Small air cylinders open and close the claws of a bag gripper. Each cylinder is hinged at both ends, and this part is the hinge.

- Fork on the cylinder: 32 wide overall, with 12 mm holes.
- Between its cheeks: a steel plate 15 thick at the upper end or 12 at the lower, also with a 12 mm hole.
- Load: 750 N from the cylinder at 6 bar, reversing at every bag.
- Motion: it swings a few degrees at the upper end and through some tens at the lower, two shifts a day, in dust and without regular greasing.
- A store's fitter must be able to pull it on site to change a cylinder, and it must not work loose by itself.

With eight to a gripper, we need 3,200 a year, all alike.

The fork's 12 mm holes set the diameter, and the load is light for it: 750 N in double shear over 2 × 112 mm² is 3.3 MPa. The shank is 11.94, which leaves 0.06 of play to swing and to pull the pin by hand.

A head 18 across and 3 thick stops one side. On the other, a 9 mm groove takes a standard snap-on clip, which a fitter levers off with a screwdriver. The groove starts 32.2 from the head, so the clip clears the 32 mm fork by 0.2 and does not clamp it. It is 1.15 wide for a 1.1 clip. Beyond it, 3.65 mm of full diameter backs the clip up.

The fork is 32 wide at both ends, whatever plate lies inside, so one length of 40 overall serves all eight places.

C45 bar is turned and grooved in one chucking, with 0.3 mm chamfers, then nitrocarburised, oxidised and polished. That gives a hard, smooth skin which also keeps off rust.

Zinc plating is not enough for a pin that swings in dust without grease. Soft zinc-plated steel runs dry in a bare steel hole, at 750 / (12 × 11.94) = 5.2 MPa at the lower end; the zinc rubs off, and then pin and plate wear at every bag. The hard skin needs a dry-running partner, so the plates' designer is asked to open their holes to 14 H7 and, after welding and painting, to press in PTFE-lined bushes 12 × 14, 15 long at the upper end and 12 at the lower. They bring the holes back to 12, so the pin keeps its size. They also drag less than the fork's bare holes, so the pin swings in the bush and not in the fork. The plates are still drawn with bare 12 mm holes, and until they have the bushes, the pin is not fit to swing without grease.

CAD program (FreeCAD, mm):

```python
"""Clevis pin, nitrocarburised, oxidised and polished. It needs a PTFE-lined bush in the plate."""

import FreeCAD as App
import Part
from FreeCAD import Vector

PLAY = 0.06
PIN = 12
CLEVIS = 32

start = -CLEVIS / 2 - 3
end = CLEVIS / 2 + 5
edge = 0.3
head = 18 / 2
shank = (PIN - PLAY) / 2
groove = 9 / 2

# (radius, z) along turned steps, with the edges that stand out chamfered
profile = [
    (0, start),
    (head - edge, start),
    (head, start + edge),
    (head, -CLEVIS / 2 - edge),
    (head - edge, -CLEVIS / 2),
    (shank, -CLEVIS / 2),
    (shank, CLEVIS / 2 + 0.2),
    (groove, CLEVIS / 2 + 0.2),
    (groove, CLEVIS / 2 + 1.35),
    (shank, CLEVIS / 2 + 1.35),
    (shank, end - edge),
    (shank - edge, end),
    (0, end),
]
points = [Vector(r, 0, z) for r, z in profile]
half = Part.Face(Part.makePolygon(points + points[:1]))

result = half.revolve(Vector(0, 0, 0), Vector(0, 0, 1), 360)
Part.show(result)
```
